A saw band is kept tight by a compression spring that pushes a slide outwards. The spring needs an abutment on the slide. Heights are from the slide's flat top.

- Spring: 63 mm outside, 38 mm inside, its axis 37 mm up and parallel to the slide's travel. It presses squarely on the abutment with 9.6 kN, all the time.
- An M16 threaded rod runs along the spring's axis and on through the abutment. The slide moves 33 mm along it, and the two must not touch.
- The slide is 20 mm steel plate and can be welded.
- Forty are needed a year.

A steady 9.6 kN pushes 37 mm above the slide, so the lug is a short cantilever and its foot decides the thickness. It is a rectangle of 20 mm S235, 100 mm wide and 74 mm high, laser cut and welded upright across the slide.

At the foot, 9.6 kN × 37 mm = 355 N m on 6670 mm³ gives 53 MPa, low enough for a load that never leaves.

The spring's axis is at mid-height. That leaves 5.5 mm of plate above and below the spring, so its whole end bears, provided that the weld keeps clear of it. A 6 mm fillet would reach under the spring's lowest edge, so on the spring's side the middle 30 mm of the foot stays unwelded. The two runs of 35 mm that remain there take 355 N m / 20 mm = 17.8 kN on 294 mm² of throat, or 60 MPa, which is still low. The 100 mm width also gives the weld its length. A 20 mm hole lets the M16 rod pass with 2 mm all round, and still leaves the spring's inner edge 9 mm of steel to sit on. Since the hole is central, the lug fits either way up.

The model, in FreeCAD:

```python
"""Slide lug, drawn lying flat: the origin is on the spring's axis and Y runs along the lug's height.

SLIDE_Z, SLIDE_TOP and TENSION_Z are heights above the deck under the slide, not above the slide's top.
"""

import FreeCAD as App
import Part
from FreeCAD import Vector

SEAT = 2.5  # milled off the deck under the slide's rails, and off the slide over their guide blocks
RUNNER_TOP = 48
SLIDE = (360, 20)
SLIDE_Z = RUNNER_TOP - 2 * SEAT
SLIDE_TOP = SLIDE_Z + SLIDE[1]
TENSION_Z = 100
TENSION_LUG = (100, 20)


def plate(outline, thickness, *holes):
    """A flat piece on Z = 0. The outline is (wide, long); holes are (diameter, places)."""
    wide, long = outline
    piece = Part.makeBox(wide, long, thickness, Vector(-wide / 2, -long / 2, 0))
    for d, places in holes:
        for x, y in places:
            piece = piece.cut(Part.makeCylinder(d / 2, thickness, Vector(x, y, 0)))
    return piece


(wide, thick), axis = TENSION_LUG, TENSION_Z - SLIDE_TOP

result = plate((wide, 2 * axis), thick, (20, [(0, 0)]))
Part.show(result)
```
